In a toy's gearbox this gear takes the drive from the second stage and passes it to the output gear. It turns freely on a fixed 2 mm steel pin, between a rear thrust face at zero and a front one at 8.1 mm.

It is driven by an acetal pinion of 12 teeth, profile shift +0.3, 12.5 mm away, whose teeth lie from 5.5 to 8.4. It drives an acetal gear of 44 teeth, shift −0.3, 14 mm away, lying from 1.0 to 5.2. All teeth are module 0.5, 20°.

The output gear is half of a slip clutch. Each time it slips, it moves back by 0.6 mm and returns, under load, and must stay fully in mesh. The clutch lets go at 0.21 N m at worst, measured on the output gear. The gears are greased once, for life.

The centre distances fix the teeth: a 38-tooth wheel for the drive coming in, and a 12-tooth pinion for the drive going out. What remains is their width and the material.

The pinion is also the rail on which the output gear slides. That gear covers 0.4 to 5.2 over its stroke, so the pinion runs from 0.2 to 5.7, 5.5 mm long. The wheel follows directly, 2.2 mm wide, and clears the output gear by 0.5. Total length is 7.7, with 0.2 mm of play at each end.

At the clutch's worst the tooth force is 0.21 / 0.011 = 19 N, or 19 / (4.2 × 0.5 × 0.3) = 30 MPa at the pinion's root. Moulded PA6 carries that for the short time of a slip, and it runs better against two acetal partners than acetal would.

The pinion has a profile shift of +0.3, which 12 teeth need to avoid undercut, and the wheel −0.3. The bore is 2.15, free on its pin.

CAD program (CadQuery, mm):

```python
"""Third gear."""

import math
import cadquery as cq

LEAD_IN = 0.3
MODULE, PRESSURE_ANGLE, SHIFT, BACKLASH = 0.5, 20, 0.3, 0.1
PINION_TEETH = 12
WHEEL_TEETH = 38
WHEEL_T = 2.2
LONG_PINION = 5.5
GEAR_BORE = 2.15


def gear_outline(teeth, shift):
    """An involute spur gear with a tooth on +x."""
    alpha, pitch = math.radians(PRESSURE_ANGLE), MODULE * teeth / 2
    base, tip, root = pitch * math.cos(alpha), pitch + MODULE * (1 + shift), pitch - MODULE * (1.25 - shift)
    involute = lambda a: math.tan(a) - a
    thick = MODULE * (math.pi / 2 + 2 * shift * math.tan(alpha)) - (BACKLASH if shift < 0 else 0)
    half = lambda r: thick / 2 / pitch + involute(alpha) - involute(math.acos(min(base / r, 1)))
    foot = max(root, base)
    middle = foot + 0.4 * (tip - foot)

    def at(r, side, k):
        angle = 2 * math.pi * k / teeth + side * half(r)
        return r * math.cos(angle), r * math.sin(angle)

    gear = cq.Workplane("XY").moveTo(*at(root, -1, 0))
    for k in range(teeth):
        if k > 0:
            gear = gear.lineTo(*at(root, -1, k))
        if root < foot:
            gear = gear.lineTo(*at(foot, -1, k))
        gear = (
            gear.threePointArc(at(middle, -1, k), at(tip, -1, k))
            .lineTo(*at(tip, 1, k))
            .threePointArc(at(middle, 1, k), at(foot, 1, k))
        )
        if root < foot:
            gear = gear.lineTo(*at(root, 1, k))
    return gear.close()


def compound_gear(pinion):
    """The wheel stands on z = 0, and the pinion hangs under it."""
    return (
        gear_outline(WHEEL_TEETH, -SHIFT)
        .extrude(WHEEL_T)
        .union(gear_outline(PINION_TEETH, SHIFT).extrude(-pinion))
        # A cored hole along z with a chamfered mouth.
        .faces(">Z")
        .workplane(origin=(0, 0, 0))
        .cskHole(GEAR_BORE, GEAR_BORE + 2 * LEAD_IN, 90)
    )


result = compound_gear(LONG_PINION)
```
